A turning latch under a submersible's hatch lid. It pulls the lid onto its seal and is worked by hand from inside.

- **Datum:** pivot axis; x outward to the rim, z up, z = 0 at the catching face.
- **Shaft:** 20 mm with two flats 16 mm apart. An M16 nut below clamps the latch against the shaft's 24 mm shoulder at z = 0.
- **Catching face:** underside of a bronze plate, x = 52 to 70. A wall stands at x = 71.
- **Stop pin:** 10 mm, at (-21, 21), reaching down to z = -6.6. It must stop the latch both shut and after a 90° turn.
- **Opening:** turned 90°, the latch must pass a round hole of radius 230 centred at x = -178.
- **Load:** up to 1 kN down on the outer end; 250 N by hand.
- **Environment:** damp, salty air.
- **Yearly:** 3.

Drawing the lid down takes a wedge and a lever, and one flat bar can be both. It is laser cut from 15 mm stainless 316, which stays free of rust where hands and salt wear paint away. Only the ramp is ground.

The nose reaches 68 mm from the pivot, so it overlaps the bronze plate by 16 mm and clears the wall by about 2 mm as it turns. A 7° ramp with 2.5 mm of drop lets it enter under the plate and then pull the lid down.

The tail is 95 mm long and serves as the hand lever: 250 N gives 24 N m. The bar is 32 mm wide, so one long edge meets the pin in both end positions. Turned, its farthest corner lies 215 mm from the hatch centre, inside the 230 mm opening.

At the shaft hole, 1 kN × 60 mm gives about 101 MPa on the metal left beside it.

The ramp is on the nose only, from x = 45 to the end. Along the whole length of the bar it would leave a gap of up to 2 mm under one side of the shaft's shoulder, and the nut would pull the latch askew. The plate never comes nearer to the pivot than 52 mm, so it clears the step where the ramp begins, which lies within 48 mm.

The model, in FreeCAD:

```python
"""Dog. z = 0 is its underside; its top, at z = 15, lies at the brief's catching face."""

from math import radians, sqrt, tan
import FreeCAD as App
import Part
from FreeCAD import Vector

DOG_T = 15
DOG_HALF = 16
DOG_NOSE = 68
DOG_TAIL = 95
DOG_FLATS = 16
DOG_RAMP = (2.5, 7)
DOG_RAMP_X = 45  # the ramp runs from here to the nose's end, clear of the shaft's shoulder


def leg(r, other):
    """The second leg of a right triangle."""
    return sqrt(r * r - other * other)


def double_d(d, flats):
    """A hole with two flats, for a shaft end that carries torque."""
    r = d / 2 + 0.15
    x, y = leg(r, flats / 2 + 0.1), flats / 2 + 0.1
    a, b, c, e = Vector(-x, -y, 0), Vector(x, -y, 0), Vector(x, y, 0), Vector(-x, y, 0)
    return Part.Face(Part.Wire([
        Part.LineSegment(a, b).toShape(),
        Part.Arc(b, Vector(r, 0, 0), c).toShape(),
        Part.LineSegment(c, e).toShape(),
        Part.Arc(e, Vector(-r, 0, 0), a).toShape(),
    ]))


part = Part.makeBox(DOG_NOSE + DOG_TAIL, 2 * DOG_HALF, DOG_T, Vector(-DOG_TAIL, -DOG_HALF, 0))
corners = [e for e in part.Edges if e.BoundBox.ZLength > DOG_T / 2]
part = part.makeFillet(4, corners)
part = part.cut(double_d(20, DOG_FLATS).extrude(Vector(0, 0, DOG_T)))

# the ramp that draws the lid down
ramp = Part.Face(Part.makePolygon([
    Vector(DOG_RAMP_X, -DOG_HALF, DOG_T - DOG_RAMP[0]),
    Vector(DOG_RAMP_X, DOG_RAMP[0] / tan(radians(DOG_RAMP[1])) - DOG_HALF, DOG_T),
    Vector(DOG_RAMP_X, -DOG_HALF, DOG_T),
    Vector(DOG_RAMP_X, -DOG_HALF, DOG_T - DOG_RAMP[0]),
]))
part = part.cut(ramp.extrude(Vector(DOG_NOSE, 0, 0)))

result = part.removeSplitter()
Part.show(result)
```
